A hydraulic unit has a folding handle at each end, for pulling and steadying it. This is the part that the hand holds; 800 are needed a year.

Measured from the pivot axis, which lies 3.2 mm off the tank wall:

- A pressed plate on the wall forms the pivot's channel, 6.4 mm deep and about 7.5 mm wide at mid-depth, open at both ends.
- Below the pivot the plate is 61 mm wide. The handle hangs there, one side on each flank.
- Above the pivot the plate is 82 mm wide. Its lower edges, 3.05 mm above the axis, stop the handle at 90°. Their outer face is 9.4 mm from the wall.
- The handle goes in from behind, before plate and wall are joined.
- Room for three fingers when raised: 60 mm wide, 25 mm clear of the plate.
- Load 450 N upward at the grip, against the stops.
- It is coated together with the tank.

One bent rod can be pivot, legs and grip at once. The channel takes 6 mm with 0.4 mm play. Legs 72 mm apart on centres clear the 61 mm plate by 2.5 mm a side and still meet the stops. The grip lies 37 mm from the pivot, which leaves about 28 mm for fingers.

Each leg carries 225 N at 30.8 mm beyond the stop. Over a section modulus of 21.2 mm³ that is about 330 MPa. Mild steel would yield and soft C45 would be close to it, so the rod is C45, bent soft, then hardened and tempered.

The pivot corners have a 6 mm radius, so the straight pivot runs to 30 mm from the middle, almost to the plate's edge. The grip's corners are 12 mm. The ends stop 8 mm apart; they need no joint, as the channel holds both.

The model, in FreeCAD:

```python
"""Bail."""

import math

import FreeCAD as App
import Part
from FreeCAD import Vector

BAIL_D, BAIL_W, BAIL_DROP, BAIL_END, BAIL_R, GRIP_R = 6, 72, 37, 4, 6, 12
BAIL = [(BAIL_END, 0, 0), (BAIL_W / 2, 0, 0), (BAIL_W / 2, -BAIL_DROP, 0), (-BAIL_W / 2, -BAIL_DROP, 0), (-BAIL_W / 2, 0, 0), (-BAIL_END, 0, 0)]
BAIL_RADII = [BAIL_R, GRIP_R, GRIP_R, BAIL_R]
corners = [Vector(*p) for p in BAIL]
radii = BAIL_RADII
d = BAIL_D

# straight runs joined by tangent arcs at the square corners
edges = []
start = corners[0]
for before, corner, after, r in zip(corners, corners[1:], corners[2:], radii):
    u = (before - corner).normalize()
    v = (after - corner).normalize()
    arc_start = corner + u * r
    arc_mid = corner + (u + v) * (r * (1 - math.sqrt(0.5)))
    arc_end = corner + v * r
    edges.append(Part.LineSegment(start, arc_start).toShape())
    edges.append(Part.Arc(arc_start, arc_mid, arc_end).toShape())
    start = arc_end
edges.append(Part.LineSegment(start, corners[-1]).toShape())
path = Part.Wire(edges)

profile = Part.Wire([Part.makeCircle(d / 2, corners[0], corners[1] - corners[0])])
rod = path.makePipeShell([profile], True, False)

result = rod
Part.show(result)
```
